When a 12 t die slides off a cart into a press, the front of the cart's deck rests on the press through two docking hooks. This part links those hooks to the deck.

Datum: deck surface, on the centreline.
- Nose plate above: 12.7 mm thick, 1,120 mm wide at the front. The part hangs from it.
- Two ribs, 102 mm deep, run back from it 460 mm either side and carry the die's weight.
- Hooks: centred 250 mm either side, four M16 screws each at ±44 and ±88 mm from the hook's centre, 42 mm down, put in from behind.
- Each hook pushes up with 55 kN at worst.
- An M18 × 1 sensor goes through at each hook's centre, 34 mm down.
- Two sensor leads pass through at the middle, in a grommet for a 50 mm hole.
- 5 a year.

Hooks at 250 mm and ribs at 460 mm leave a 210 mm lever: 55,000 × 210 = 11.6 kN m across the middle. A bar on edge, welded under the nose plate, works with that plate as a T-section.

The bar is 101.6 × 19.05 mm flat, the depth of the ribs' ends, sawn to 1,120 mm, drilled and tapped. Counting 150 mm of nose plate, the section at the 50 mm cable hole has a modulus of about 40,800 mm³. That gives 283 MPa, so S355 is needed; this hole is the bar's weakest place.

Eight 17.5 mm holes pass the M16 screws, and two holes tapped M18 × 1, drawn at 18 mm, take the sensors. They lie 21 to 29 mm below the bar's top edge, near the T-section's neutral axis, where they cost little strength.

The model, in FreeCAD:

```python
"""Nose bar. The origin is the bar's centre, 63.5 below the deck surface; x points to the press, y up and z across."""

import FreeCAD as App
import Part
from FreeCAD import Vector

T13 = 12.7
T19 = 19.05
CLEAR = {5: 5.5, 6: 6.6, 8: 9, 10: 11, 12: 13.5, 16: 17.5, 18: 20, 20: 22}
DUCT_D = 50
NOSE_Y = 560
RAIL_W = 101.6
DOCK_Y = 250
DOCK_SCREWS = (-88, -44, 44, 88)
DOCK_SCREW_DROP = 42
DOCK_SENSOR_DROP = 34
X = Vector(1, 0, 0)
SIDES = (-1, 1)


def holes(diameter, places):
    """Cylinders along x, right through the bar, at the (y, z) places."""
    return [Part.makeCylinder(diameter / 2, 2 * T19, Vector(-T19, y, z), X) for y, z in places]


bar = Part.makeBox(T19, RAIL_W, 2 * NOSE_Y, Vector(-T19 / 2, -RAIL_W / 2, -NOSE_Y))
cutters = holes(CLEAR[16], [(RAIL_W / 2 + T13 - DOCK_SCREW_DROP, s * DOCK_Y + y) for s in SIDES for y in DOCK_SCREWS])
cutters += holes(18, [(RAIL_W / 2 + T13 - DOCK_SENSOR_DROP, s * DOCK_Y) for s in SIDES])
cutters += holes(DUCT_D, [(0, 0)])  # for the two sensor leads

result = bar.cut(cutters)
Part.show(result)
```
